Please design the top cover of a floor-standing laboratory machine. It closes the space with the electrics and comes off for service, lifted by one person.

It fits over the top frame, which is 607 x 657 mm over its outer faces and 40 mm high. Take the frame's underside as datum: the side covers end there, and the frame's front and rear faces have T-slots (slot 8) 20 mm above it. Devices and wiring reach up to 186 mm above the datum over most of the area.

An 80 mm fan, 25 mm deep with M4 holes 71.5 mm square, goes on the rear wall left of the centre, where the inside is free. Air must also get in at the rear. The room can reach 40 °C. The cover must be earthed by an M4 stud. We build 20 a year, and it is the first thing that a visitor sees.

A moulded cover this large needs a tool that 20 a year won't repay, so I fold it from one sheet of 1.5 mm 5052. That alloy takes the tight bends, with an inside radius of 1.5 mm.

The box is 192 mm high, which leaves 4.5 mm over the wiring. Inside it measures 607.8 x 657.8 mm: the 0.8 mm of play lets a coated, folded box slide over the frame. The corners are welded and ground before powder coating, as they are in plain view.

Four M8 screws hold it, two in front and two behind, on the slots' line. The rear wall has three banks of seven slots, 60 x 4 mm: one behind the fan and two for the incoming air, well to the right. All sheet edges are chamfered before coating. The hood weighs about 3.6 kg, so one person can lift it off. The earth stud's place is masked.

CAD program (CadQuery, mm):

```python
"""Hood. Origin: the middle of its top front edge."""

import cadquery as cq

SIDES = (-1, 1)
CLEAR = {3: 3.4, 4: 4.5, 5: 5.5, 6: 6.6, 8: 9}
WIDTH, DEPTH = 610, 660
SKIN = 1.5  # sheet of all covers; the cut edges of covers and plates are broken 0.25 before they are coated
CORNER_GAP = 0.25  # between the walls of a folded box
SKIN_PLAY = 0.8
EAVE_Z = 1578
ROOF_Z = 1770
BAR = 40
TOP_RAIL_Z = EAVE_Z + BAR / 2
HOOD_SCREW_X = 231
VENT_L, VENT_W, VENT_PITCH = 60, 4, 9
HOOD_EARTH = (250, 1660)
FAN_AT = (-150, 1695)
FAN_HOLES = [(a * 35.75, b * 35.75) for a in SIDES for b in SIDES]


def channel(plane, w, length, high, t, lap):
    """Sheet w wide over its outer faces, with both sides folded down to high; bend radius t. The walls run on by lap at each end."""
    r = 2 * t
    folded = (
        plane.moveTo(-w / 2, -high)
        .vLineTo(-r)
        .tangentArcPoint((r, r))
        .hLineTo(w / 2 - r)
        .tangentArcPoint((r, -r))
        .vLineTo(-high)
        .hLine(-t)
        .vLineTo(-r)
        .tangentArcPoint((-t, t))
        .hLineTo(-w / 2 + r)
        .tangentArcPoint((-t, -t))
        .vLineTo(-high)
        .close()
        .extrude(length / 2, both=True)
    )
    walls = (
        plane.pushPoints([(s * (w - t) / 2, -(high + r) / 2) for s in SIDES])
        .rect(t, high - r)
        .extrude(length / 2 + lap, both=True)
    )
    return folded.union(walls)


# Its four corners are welded and ground before coating; they are drawn open
high, wide, deep = ROOF_Z - EAVE_Z, WIDTH + SKIN_PLAY, DEPTH + SKIN_PLAY
bend = 2 * SKIN
middle = (0, deep / 2, 0)
rear = cq.Workplane("XZ", origin=(0, deep, -ROOF_Z))

hood = channel(
    cq.Workplane("XZ", origin=middle), wide, deep - 2 * bend, high, SKIN, SKIN - CORNER_GAP
).union(
    channel(cq.Workplane("YZ", origin=middle), deep, wide - 2 * bend, high, SKIN, bend - CORNER_GAP)
)

hood = (
    hood.copyWorkplane(rear)
    .pushPoints([(s * HOOD_SCREW_X, TOP_RAIL_Z) for s in SIDES])
    .circle(CLEAR[8] / 2)
    .cutThruAll()
)
hood = (
    hood.copyWorkplane(rear)
    .pushPoints([(FAN_AT[0] + x, FAN_AT[1] + y) for x, y in FAN_HOLES] + [HOOD_EARTH])
    .circle(CLEAR[4] / 2)
    .cutBlind(SKIN)
)
hood = (
    hood.copyWorkplane(rear)
    .pushPoints([(x, FAN_AT[1] + k * VENT_PITCH) for x in (FAN_AT[0], 80, 160) for k in range(-3, 4)])
    .slot2D(VENT_L, VENT_W)
    .cutBlind(SKIN)
)

result = hood
```
